The face of a guide robot's display is a glass pane, and everything in it hangs on one frame inside the case. Datum: the middle of the face's foot, on the glass's outer side; u across, v up, w inward, in mm.

- Glass: 3 thick, 483 wide, v 6 to 1,052.5, on 1 mm foam tape round its border.
- Case: 488 wide inside, rounded corners. Screw holes for M5 in both sides at v 100, 390, 680 and 970, w 20.
- Panel: 425 x 730, centre v 616, front at w 6; its gasket reaches forward to the back of that tape. Its brackets need M4 studs at u 227, v 326, 556, 906 and u -227, v 326, 676, 906.
- Speakers: centres u ±117, v 196, M4 studs 146 apart; grilles 122 x 38 in front.
- Camera: board 38 square, centre v 1,020.
- A finger presses the glass with 30 N.
- 200 a year; no welders.

Without welding, the frame is one sheet: 2 mm aluminium, laser cut, with a flange bent back along each side, then powder coated. Its front lies at w = 4, behind glass and tape.

The flanges are 30 mm deep and 488 mm apart outside, so they lie against the case. Each has four 6.4 mm holes for M5 clinch nuts. They run only from v = 76 to 994 and stop short of the rounded corners; the flat sheet goes on, 480 mm wide, to support the glass's ends.

The panel opening is 428 x 733 mm, larger than the panel, so the gasket reaches the glass's tape freely. That leaves 30 mm of sheet at each side, which the flange stiffens. Half of a 30 N press between two screws, 290 mm apart, is 1.1 N m; the flange alone sees under 4 MPa.

Speaker openings of 112 x 28 mm leave 5 mm for bonding the grilles. A 38 x 36 mm opening serves the camera, and ten 4 mm holes take press-in studs.

CAD program (FreeCAD, mm):

```python
"""Front frame. x is u and y is v; z runs outward from the front of the sheet, so that w = 4 - z."""

import FreeCAD as App
import Part
from FreeCAD import Vector

WIDTH = 494
CLINCH = {3: (4.2, 6.3, 1.5), 4: (5.4, 7.9, 2), 5: (6.4, 8.7, 2), 6: (8.7, 11, 4)}  # hole, body, height


def pair(x, *rest):
    return [(-x, *rest), (x, *rest)]


def shifted(points, x, y):
    return [(a + x, b + y) for a, b in points]


CASE_T = 3
CASE_TOP_R = 64
CASE_FOOT_R = 70
SIDE_SCREW_VS, SIDE_SCREW_W = [100 + 290 * k for k in range(4)], 20
GLASS_T, GLASS_GAP, TAPE_T = 3, 1, 1
GLASS_W = WIDTH - 2 * CASE_T - 2 * GLASS_GAP
GLASS_FOOT, GLASS_TOP = 4.5, 1054
SCREEN_V = 616
SPEAKER_SLOT, SPEAKER_U, SPEAKER_V = (122, 38), 117, 196
BEZEL_V = 1020
FRAME_T, FRAME_W, FLANGE_W, FLANGE_VS = 2, GLASS_T + TAPE_T, 34, (76, 994)
LCD = (425, 730)
LCD_STUD_U = 227
LCD_STUD_VS = (-290, -60, 290)
SPEAKER_PITCH = 146
WEBCAM = 38


def rounded_plate(u, v, width, height, foot_r, top_r):
    """A plate of the sheet's thickness, centred on (u, v), with rounded corners."""
    plate = Part.makeBox(width, height, FRAME_T, Vector(u - width / 2, v - height / 2, -FRAME_T))
    for side, r in ((-1, foot_r), (1, top_r)):
        corners = [e for e in plate.Edges
                   if abs(e.Length - FRAME_T) < 1e-6 and side * (e.CenterOfMass.y - v) > 0]
        plate = plate.makeFillet(r, corners)
    return plate


def slot(u, v, length, height):
    r = height / 2
    a, b = u - length / 2 + r, u + length / 2 - r
    outline = [
        Part.LineSegment(Vector(a, v - r, 0), Vector(b, v - r, 0)),
        Part.Arc(Vector(b, v - r, 0), Vector(b + r, v, 0), Vector(b, v + r, 0)),
        Part.LineSegment(Vector(b, v + r, 0), Vector(a, v + r, 0)),
        Part.Arc(Vector(a, v + r, 0), Vector(a - r, v, 0), Vector(a, v - r, 0)),
    ]
    return Part.Face(Part.Wire([c.toShape() for c in outline])).extrude(Vector(0, 0, -FRAME_T))


def bent_block(inset, r):
    """A block between the flanges' ends, inset from the outside of the sheet, with its two front edges rounded."""
    block = Part.makeBox(2 * (x - inset), FLANGE_L, depth - inset, Vector(inset - x, FLANGE_VS[0], -depth))
    bends = [e for e in block.Edges
             if abs(e.Length - FLANGE_L) < 1e-6 and abs(e.CenterOfMass.z + inset) < 1e-6]
    return block.makeFillet(r, bends)


def face_plate(inset):
    rim = CASE_T + GLASS_GAP + inset
    return rounded_plate(0, (GLASS_FOOT + GLASS_TOP) / 2, GLASS_W - 2 * inset, GLASS_TOP - GLASS_FOOT - 2 * inset,
                         CASE_FOOT_R - rim, CASE_TOP_R - rim)


CASE_INSIDE = WIDTH / 2 - CASE_T
FLANGE_L = FLANGE_VS[1] - FLANGE_VS[0]
LCD_STUDS = [(s * LCD_STUD_U, SCREEN_V + s * v) for s in (-1, 1) for v in LCD_STUD_VS]
SPEAKER_STUDS = [p for u in (-SPEAKER_U, SPEAKER_U) for p in shifted(pair(SPEAKER_PITCH / 2, 0), u, SPEAKER_V)]

x, depth = CASE_INSIDE, FLANGE_W - FRAME_W
frame = bent_block(0, 2 * FRAME_T).cut(bent_block(FRAME_T, FRAME_T))
frame = frame.fuse(face_plate(GLASS_W / 2 - x + 2 * FRAME_T)).removeSplitter()

openings = [
    rounded_plate(0, SCREEN_V, LCD[0] + 3, LCD[1] + 3, 2, 2),
    rounded_plate(0, BEZEL_V, WEBCAM, WEBCAM - 2, 3, 3),
]
for u, v in pair(SPEAKER_U, SPEAKER_V):
    openings.append(slot(u, v, SPEAKER_SLOT[0] - 10, SPEAKER_SLOT[1] - 10))
for u, v in LCD_STUDS + SPEAKER_STUDS:
    openings.append(Part.makeCylinder(4 / 2, FRAME_T, Vector(u, v, -FRAME_T)))
for v in SIDE_SCREW_VS:
    openings.append(Part.makeCylinder(CLINCH[5][0] / 2, WIDTH, Vector(-WIDTH / 2, v, FRAME_W - SIDE_SCREW_W),
                                      Vector(1, 0, 0)))

result = frame.cut(openings).removeSplitter()
Part.show(result)
```
